- One of two equal arms that carry a roller brush on a panel washer. One of them also houses the brush's chain.
- Datum: the pivot axis and the arm's left face, seen in the direction of travel. The brush axis lies at x -294, y -117 mm.
- Brush cores end 3.5 mm before the left face and 19.5 mm behind it; arm, bearing and chain must fit between.
- Brush bearing: 6805 (25 × 37 × 7 mm), held by a ring 56 mm across and 2 mm thick on the left face, with three M3 on 22.5 mm radius.
- Motor flange on the left face at the pivot, on the arm with the chain: 38 mm spigot, three M8 on 52 mm radius at 67, 187 and 307 degrees.
- Coupling disc, which carries the arm at the pivot: to the right of both arms, on the same three M8, with 14 mm spacers between it and the arm's cover.
- Chain 05B on two 25-tooth sprockets, 535 N peak pull; it stretches and needs grease kept in and water out.
- Tension shoe under the chain's lower strand: 36 mm long, 14 mm high, 12 mm thick, crowned to 40 mm radius; an M6 screw pushes it up.
- Guard: 16 mm rod at (-245, -19), M6 bolts at (-194, -77) and (-220, -35).
- The arm swings with the brush; 200 a year.

The 23 mm between the cores decides everything. I mill the arm from 16 mm of 6061 and make it the chain case: a room 13 mm deep over a 3 mm floor, closed by a 2 mm cover on six M4 screws.

The bearing sits inside the chain's loop. Its 7 mm seat lies in a boss 53 mm across and 8.5 mm high, which stays 1.8 mm clear of the chain. The room's 38.5 mm end radius leaves about 3 mm outside the chain.

The outline wraps a 75 mm radius round the motor bolts, 50 mm round the bearing and a small lobe round the guard rod. Two bosses carry bolts through the chain room.

A threaded hole in the lower edge takes a tension screw for the chain, and a 5 mm hole under the brush axis drains the case. Bearing and motor seats are cut from the same face, so the axes stay parallel.

CAD program (OpenSCAD, mm):

```openscad
// Carrier arm.

$fn = 96;
eps = 0.01;

FLANGE_PILOT = 38;
FLANGE_BOLT_R = 52;
FLANGE_ANGLES = [0, 120, 240];
ARM_L = 316;
ARM_ANGLE = 21.7;
ARM_ROOT_R = 75;
ARM_TIP_R = 50;
ARM_LOBE_R = 16;
ARM_T = 16;
ARM_FLOOR = 3;
ARM_POCKET_R = 38.5;
// takes a 6805 from the left face
ARM_BOSS = [53, 8.5];
ARM_SEAT = [37, 7];
ARM_SEAT_BORE = 33;
ARM_THREAD = [4, 9];
ARM_RETAINER_BOLT_R = 22.5;
COUPLING_ANGLE = 67;
ARM_DRAIN_D = 5;
SHOE_R = 40;
SHOE_FROM_ROOT = 116;  // along the arm's lower edge
SHOE_BAY = [[20, 21.5], 6];  // the corner of its bay, and that corner's radius
SHOE_SCREW_Z = 9.5;
CHAIN_PITCH = 8;
CHAIN_TEETH = 25;
ROD_AT = [49, 98];
RIB_BOLTS = [[100, 40], [74, 82]];
GUARD_ROD_D = 16;
M4_PITCH = 0.7;
M6_CLEAR = 6.6;
M8_CLEAR = 9;
DRILL_POINT = 0.3;  // height of a 118 degree point, in diameters

function polar(r, angle, centre = [0, 0]) = centre + r * [cos(angle), sin(angle)];

BRUSH_AT = polar(-ARM_L, ARM_ANGLE);
COUPLING_BOLTS = [for (a = FLANGE_ANGLES) polar(FLANGE_BOLT_R, COUPLING_ANGLE + a)];
ARM_RETAINER_BOLTS = [for (a = FLANGE_ANGLES) polar(ARM_RETAINER_BOLT_R, a)];
SPROCKET_R = CHAIN_TEETH * CHAIN_PITCH / (2 * PI);
ARM_TAPER = asin((ARM_ROOT_R - ARM_TIP_R) / ARM_L);
EDGE_ANGLE = ARM_ANGLE - ARM_TAPER;
SHOE_TOP = (ARM_ROOT_R * cos(ARM_TAPER) - SHOE_FROM_ROOT * sin(ARM_TAPER) - SPROCKET_R - 3.5 - SHOE_R)
           / cos(ARM_TAPER) + SHOE_R;  // where the shoe just meets a chain without slack

// from the tension screw on the lower edge; y points into the arm
function under_arm(x, y) =
    polar(x - SHOE_FROM_ROOT, EDGE_ANGLE) + polar(y - ARM_ROOT_R, EDGE_ANGLE + 90);

function from_brush(p) = BRUSH_AT + p;

ARM_COVER_SCREWS = [
    for (a = [115, 200, 290]) polar(44.5, a, BRUSH_AT),
    polar(-140, ARM_ANGLE - 21),
    under_arm(50, 10),
    under_arm(-60, 7)
];

module rod(d, z0, z1) {
    translate([0, 0, z0]) cylinder(d = d, h = z1 - z0);
}

// A blind hole down from z = 0, ending in the drill's point.
module drilled(d, depth) {
    rotate_extrude()
        polygon([[0, eps], [d / 2, eps], [d / 2, -depth], [0, -depth - DRILL_POINT * d]]);
}

// A blind thread, drilled three pitches deeper.
module tapped(d, depth, pitch) {
    rod(d, -depth, eps);
    drilled(d - pitch, depth + 3 * pitch);
}

module holes(d, points) {
    for (p = points) translate(p) circle(d = d);
}

// The outline drawn taut round circles [centre, radius].
module belt_outline(circles) {
    hull()
        for (c = circles) translate(c[0]) circle(c[1], $fn = 360);
}

module arm_face() {
    difference() {
        belt_outline([[[0, 0], ARM_ROOT_R], [from_brush(ROD_AT), ARM_LOBE_R], [BRUSH_AT, ARM_TIP_R]]);
        holes(M8_CLEAR, COUPLING_BOLTS);
        holes(M6_CLEAR, [for (p = RIB_BOLTS) from_brush(p)]);
        holes(GUARD_ROD_D + 0.5, [from_brush(ROD_AT)]);
    }
}

module chain_room() {
    difference() {
        belt_outline([
            [[0, 0], ARM_POCKET_R],
            [BRUSH_AT, ARM_POCKET_R],
            [under_arm(SHOE_BAY[0][0], SHOE_BAY[0][1]), SHOE_BAY[1]]
        ]);
        holes(18, [COUPLING_BOLTS[1], from_brush(RIB_BOLTS[0])]);
    }
}

module carrier_arm() {
    difference() {
        union() {
            difference() {
                linear_extrude(ARM_T) arm_face();
                translate([0, 0, ARM_FLOOR]) linear_extrude(ARM_T) chain_room();
            }
            translate(BRUSH_AT) rod(ARM_BOSS[0], ARM_FLOOR - eps, ARM_BOSS[1]);
        }

        rod(FLANGE_PILOT, -eps, ARM_T + eps);

        translate([0, 0, SHOE_SCREW_Z])
            translate(under_arm(0, 0))
                rotate([-90, 0, EDGE_ANGLE])
                    rod(6, -1, SHOE_TOP);  // M6

        translate([BRUSH_AT[0], BRUSH_AT[1], SHOE_SCREW_Z])
            rotate([90, 0, 0])
                rod(ARM_DRAIN_D, ARM_POCKET_R - 1, ARM_TIP_R + 1);

        translate(BRUSH_AT) {
            rod(ARM_SEAT[0], -eps, ARM_SEAT[1]);
            rod(ARM_SEAT_BORE, -eps, ARM_T + eps);
            for (p = ARM_RETAINER_BOLTS)
                translate(p) rod(3, -eps, ARM_T + eps);  // M3
        }

        for (p = ARM_COVER_SCREWS)
            translate([p[0], p[1], ARM_T])
                tapped(ARM_THREAD[0], ARM_THREAD[1], M4_PITCH);
    }
}

carrier_arm();
```
